Every stirrer of this type ships with a vessel, so that it can be used at once.

- 2 L, low form to ISO 3819: about 133 mm across and 188 mm high.
- It stands free on a flat steel surface and is slid out by hand when full.
- A flat paddle, 68 mm wide, turns near its middle, about 30 mm above the floor.
- The user pours from it and reads rough volumes up to 1.8 L from outside.
- Contents must be visible.
- Water, ethanol and detergent; autoclaved at 121 °C.
- 3,000 a year.

Clear walls, solvents and repeated autoclaving point to borosilicate glass 3.3, whose low expansion bears the heating and cooling. It is blown in a mould and annealed, which asks for an even wall and no sharp corners.

The wall is 2.2 mm. A heel of 13 mm radius joins it to the floor, so that glass isn't thinned at the corner and a brush reaches everywhere. The flat part of the floor is still 107 mm across, wider than the paddle. Inside, 128.6 mm leaves about 30 mm on each side of a centred blade.

The top 14 mm flares to a 142 mm rim, which stiffens the edge and gives fingers a hold. A spout stands nearly 7 mm further out. Sharp edges on rim and spout would cut fingers, so they are fire-polished to a radius of 1 mm. A sharp crease where the spout meets the wall would weaken the glass, so it is rounded to 3 mm outside and 5.2 mm inside, which keeps the wall even. Marks run from 400 to 1,800 ml in steps of 200, with longer lines every 400. Bare grooves without figures wouldn't tell the user which volume a line stands for, so the marks are lines of white enamel, printed and fired on, with the millilitres in figures 5 mm high beside each longer line. The program draws the lines; the figures are in the artwork for the print. Two litres fill it to about 156 mm, which leaves some 30 mm for the stirred surface.

The part in build123d (millimetres):

```python
"""Beaker."""

import math
from build123d import *

BEAKER_D, BEAKER_H, BEAKER_WALL, BEAKER_HEEL, BEAKER_RIM_D, BEAKER_FLARE = 133, 188, 2.2, 13, 143, 11
SPOUT_TURN = 40
SPOUT_OUT = 7
SPOUT_H = 22
EDGE_R, CREASE_R = 1, 3  # fire-polished edges of rim and spout; crease between spout and wall, outside
SCALE_TURN = 168
MARKS = range(400, 1801, 200)  # millilitres


def turned(profile, rounds=()):
    """A body of revolution about Z from (radius, z) corners; rounds are (index of a corner, radius)."""
    with BuildPart() as body:
        with BuildSketch(Plane.XZ) as section:
            with BuildLine():
                Polyline(*profile, close=True)
            make_face()
            for k, radius in rounds:
                fillet(section.vertices().sort_by_distance(profile[k])[0], radius)
        revolve(axis=Axis.Z)
    return body.part


def beaker_profile(inset):
    r = BEAKER_D / 2 - inset
    return [(0, inset), (r, inset), (r, BEAKER_H - BEAKER_FLARE), (BEAKER_RIM_D / 2 - 1.1 * inset, BEAKER_H)]


def vessel(inset):
    """The outside, or the room within it; the spout is drawn at -X, clear of the surfaces' seams, then turned to +X."""
    with BuildPart() as body:
        add(turned([*beaker_profile(inset), (0, BEAKER_H)], [(1, BEAKER_HEEL - inset), (2, 15 + inset)]))
        with BuildSketch(Plane.XY.offset(BEAKER_H - SPOUT_H)), Locations((14 - BEAKER_D / 2, 0)):
            Circle(12 - 1.25 * inset)
        with BuildSketch(Plane.XY.offset(BEAKER_H)), Locations((14 - SPOUT_OUT - BEAKER_RIM_D / 2, 0)):
            Circle(14 - 1.25 * inset)
        loft()
        crease = [e for e in body.edges() if e.center().X < 0 and e.bounding_box().size.Z > 1]
        fillet(crease, CREASE_R + inset)
    return Rot(0, 0, 180) * body.part

with BuildPart() as beaker:
    add(vessel(0))
    add(vessel(BEAKER_WALL), mode=Mode.SUBTRACT)
    fillet(beaker.faces().sort_by(Axis.Z)[-1].edges(), EDGE_R)
    # lines of white enamel, 0.05 proud; the print adds figures 5 high beside the longer ones
    for ml in MARKS:
        z = BEAKER_WALL + 1 + 1000 * ml / (math.pi * (BEAKER_D / 2 - BEAKER_WALL) ** 2)
        with BuildSketch(Plane.XZ.rotated((0, 0, SCALE_TURN - SPOUT_TURN))), Locations((BEAKER_D / 2, z)):
            Rectangle(0.1, 0.8)
        revolve(axis=Axis.Z, revolution_arc=8 if ml % 400 else 15)

result = beaker.part
```
